- Part of a lifting arm made of two parallel truss plates, each 3 mm aluminium. This piece keeps them apart along their lower edge.
- Gap between the plates: 23.8 mm, set by other pieces at both ends.
- Lower edge: a straight band 13 mm wide in each plate, 424 mm long between its corners. Keep 5 mm from the root corner and 20 mm from the nose corner, where other pieces sit.
- At the arm's proof load, 30 kg on its hook, each band carries 0.65 kN of compression. The bands must not buckle sideways.
- The arm is stacked flat on a bench, so the piece must stay in place before it is fastened.
- Moving arm, so weight counts. 20 a year.

Buckling sets the spacing of the screws. A 13 × 3 mm band held only at the ends of a 388 mm bar would buckle at about 140 N. Held every 92 mm it stands π² × 69,000 × 30 / 92² = 2.4 kN, nearly four times its load. So five M3 screws go across the bar, through both plates.

Flat bar of 23.8 × 7.9 mm is stocked. Its width is the gap, so it needs no facing, and its thickness fits inside the 13 mm band with 2.3 mm of metal beside each screw hole.

Between the screws, four slots of 44 × 10 mm lighten it. They leave 6.9 mm along each plate.

Two 3.1 mm holes, 10 mm in from the end screws, drop over 3 mm pins in one plate and hold the bar while the arm is stacked. It is sawn to 388 mm, slotted on the mill and drilled in a jig.

CAD program (CadQuery, mm):

```python
"""Bottom chord."""

import cadquery as cq

CLEAR = {3: 3.4, 4: 4.5, 5: 5.5, 6: 6.6, 8: 9, 10: 11}
BAR_W, BAR_T = 23.812, 7.938
PIN_BESIDE, PIN_HOLE = 10, 3.1  # two pins place each bar on the inner plate
CHORD_PITCH = 92
CHORD_END = 10
BOTTOM_BAYS = 4
ROOT_SLOT = (28, 10)


def chord_screws(bays):
    return [(CHORD_END + CHORD_PITCH * k, 0) for k in range(bays + 1)]


def chord_pins(bays):
    return [(CHORD_END + PIN_BESIDE, 0), (CHORD_END + CHORD_PITCH * bays - PIN_BESIDE, 0)]


def spacer_bar(length, screws, pins, lights, light_long):
    windows = (
        cq.Workplane("XZ", origin=(0, 0, BAR_W / 2))
        .pushPoints([(at, 0) for at in lights])
        .slot2D(light_long, ROOT_SLOT[1])
        .extrude(BAR_T, both=True)
    )
    return (
        cq.Workplane("XY")
        .box(length, BAR_T, BAR_W, centered=(False, True, False))
        .faces(">Z")
        .workplane(origin=(0, 0, BAR_W))
        .pushPoints(screws)
        .hole(CLEAR[3])
        .faces(">Z")
        .workplane(origin=(0, 0, BAR_W))
        .pushPoints(pins)
        .hole(PIN_HOLE)
        .cut(windows)
    )


bays = BOTTOM_BAYS

screws = chord_screws(bays)

result = spacer_bar(screws[-1][0] + CHORD_END, screws, chord_pins(bays), [x + CHORD_PITCH / 2 for x, _ in screws[:-1]], 44)
```
